This is the standing axle of a hub-motor wheel: the wheel turns round it, and the stator is fixed to it. Positions are from the wheel's middle, outboard positive.

- Ball bearings 15 × 35 × 11, inner faces at −29 and +27, with 0.2 mm end play. 15 mm shaft seals run just outside them.
- Stator carrier: 19 mm bore, −8 to +12, with a 6 × 6 × 14 key.
- Outboard mount: 5 mm plate from 65 to 70, slot 10.2 mm wide, a 2 mm washer on each side, M12 × 1.25 nut.
- Inboard mount: 15.05 mm seat from −77 to −57. A clamp bears on the axle 6.5 mm below its centre.
- Three 2.4 mm leads and one 3.4 mm cable must pass from the stator's inboard side to the inboard end. There a push-in bush for an 8.5 mm hole, 7.5 mm inside, keeps them off the edge.
- Loads: 1.6 kN at the middle, 12.6 N m.
- 200 a year.

The leads decide the form. An 8.5 mm bore runs from the inboard end to −15 and opens through an 8 mm slot in a 21 mm collar, where there is metal to spare. The collar's two faces also stop the inboard bearing, at −28.8, and the carrier, at −8. A second shoulder at +27 stops the other bearing.

In a knock each mount takes 0.8 kN. The hollow 15 mm journal then bends under 0.8 × 32.5 = 26 N m, or 88 MPa on 297 mm³.

The nut asks for more. At 50 N m it pulls about 50/(0.2 × 0.012) = 21 kN, some 230 MPa in the thread. That is the limit of mild steel, hence 42CrMo4.

The axle is turned from both ends. Keyway, slot and clamp flat lie on one side, and two flats 10 mm apart fit the plate. Journals and carrier seat are ground in one holding, so the stator runs true to the bearings.

CAD program (FreeCAD, mm):

```python
"""Axle. Stands still, with its -x side down. The motor's leads come in through the hollow inboard end and out of the slot in the collar"""

import FreeCAD as App
import Part
from FreeCAD import Vector
from math import radians, tan

LEAD_IN = 0.5
PRESS = 0.04  # interference of the carrier seat, on the diameter
TRAY_X = 218
WHEEL_X = 273
HUB_BEARING = (15, 35, 11, 21.4)  # 6202: bore, outside, width, inner ring
BEARING_IN, BEARING_OUT = -29, 27  # the faces toward the stator
END_PLAY = 0.2  # of the bearings between the axle's two shoulders
COLLAR_D, CARRIER_SEAT_D, CARRIER_FROM, CARRIER_TO = 21, 19, -8, 12
KEY_W, KEY_L, KEY_SUNK, KEY_Z = 6, 14, 3.5, 2  # DIN 6885 A
KEY_SEAT_W = KEY_W - 0.03  # P9
AXLE_D = 12
AXLE_FLATS = 10
AXLE_IN = -77
AXLE_OUT = 85
WALL_Z = TRAY_X - WHEEL_X
OUTER_PLATE_Z = 65
THRUST_T = 2
SHOULDER_OUT = OUTER_PLATE_Z - THRUST_T
CLAMP_FLAT = 6.5  # from the axis to the flat under the inboard end
CABLE_BORE = 8.5
CABLE_BORE_TO = -15
CABLE_SLOT_W, CABLE_SLOT_FROM, CABLE_SLOT_TO, CABLE_SLOT_FLOOR = 8, -26.5, -10.5, 0.5
SIDES = (-1, 1)


def slot(length, width, x, z):
    """A round-ended slot along z, centred on height z, cut from x out through the -x side."""
    r = width / 2
    low, high = z - length / 2 + r, z + length / 2 - r
    a, b = Vector(x, r, low), Vector(x, r, high)
    c, d = Vector(x, -r, high), Vector(x, -r, low)
    wire = Part.Wire([
        Part.LineSegment(a, b).toShape(),
        Part.Arc(b, Vector(x, 0, high + r), c).toShape(),
        Part.LineSegment(c, d).toShape(),
        Part.Arc(d, Vector(x, 0, low - r), a).toShape(),
    ])
    return Part.Face(wire).extrude(Vector(-COLLAR_D, 0, 0))


JOURNAL_R = HUB_BEARING[0] / 2
COLLAR_Z = BEARING_IN + END_PLAY
AXLE_OUTBOARD = [(AXLE_D / 2 - 1, AXLE_OUT), (AXLE_D / 2, AXLE_OUT - 1), (AXLE_D / 2, SHOULDER_OUT), (JOURNAL_R - LEAD_IN, SHOULDER_OUT), (JOURNAL_R, SHOULDER_OUT - 1.5),
                 (JOURNAL_R, BEARING_OUT), (CARRIER_SEAT_D / 2 - LEAD_IN, BEARING_OUT), (CARRIER_SEAT_D / 2 - LEAD_IN, CARRIER_TO + 2),
                 ((CARRIER_SEAT_D + PRESS) / 2, CARRIER_TO), ((CARRIER_SEAT_D + PRESS) / 2, CARRIER_FROM), (COLLAR_D / 2, CARRIER_FROM)]
AXLE_INBOARD = [(JOURNAL_R - LEAD_IN, AXLE_IN), (JOURNAL_R, AXLE_IN + 1.5), (JOURNAL_R, COLLAR_Z), (COLLAR_D / 2, COLLAR_Z)]

bore = [(CABLE_BORE / 2, AXLE_IN), (CABLE_BORE / 2, CABLE_BORE_TO), (0, CABLE_BORE_TO + CABLE_BORE / 2 / tan(radians(70)))]
points = [(0, AXLE_OUT)] + AXLE_OUTBOARD + AXLE_INBOARD[::-1] + bore
profile = Part.makePolygon([Vector(r, 0, z) for r, z in points + points[:1]])
axle = Part.Face(profile).revolve(Vector(0, 0, 0), Vector(0, 0, 1), 360)

for s in SIDES:  # flats for the axle plate
    y = s * (AXLE_FLATS + AXLE_D) / 2 - AXLE_D / 2
    axle = axle.cut(Part.makeBox(2 * AXLE_D, AXLE_D, 40, Vector(-AXLE_D, y, SHOULDER_OUT)))
# flat for the clamp
axle = axle.cut(Part.makeBox(AXLE_D, 2 * AXLE_D, 40, Vector(-CLAMP_FLAT - AXLE_D, -AXLE_D, WALL_Z - 40)))
axle = axle.cut(slot(KEY_L, KEY_SEAT_W, KEY_SUNK - CARRIER_SEAT_D / 2, KEY_Z))
axle = axle.cut(slot(CABLE_SLOT_TO - CABLE_SLOT_FROM, CABLE_SLOT_W, -CABLE_SLOT_FLOOR, (CABLE_SLOT_FROM + CABLE_SLOT_TO) / 2))

result = axle.removeSplitter()
Part.show(result)
```
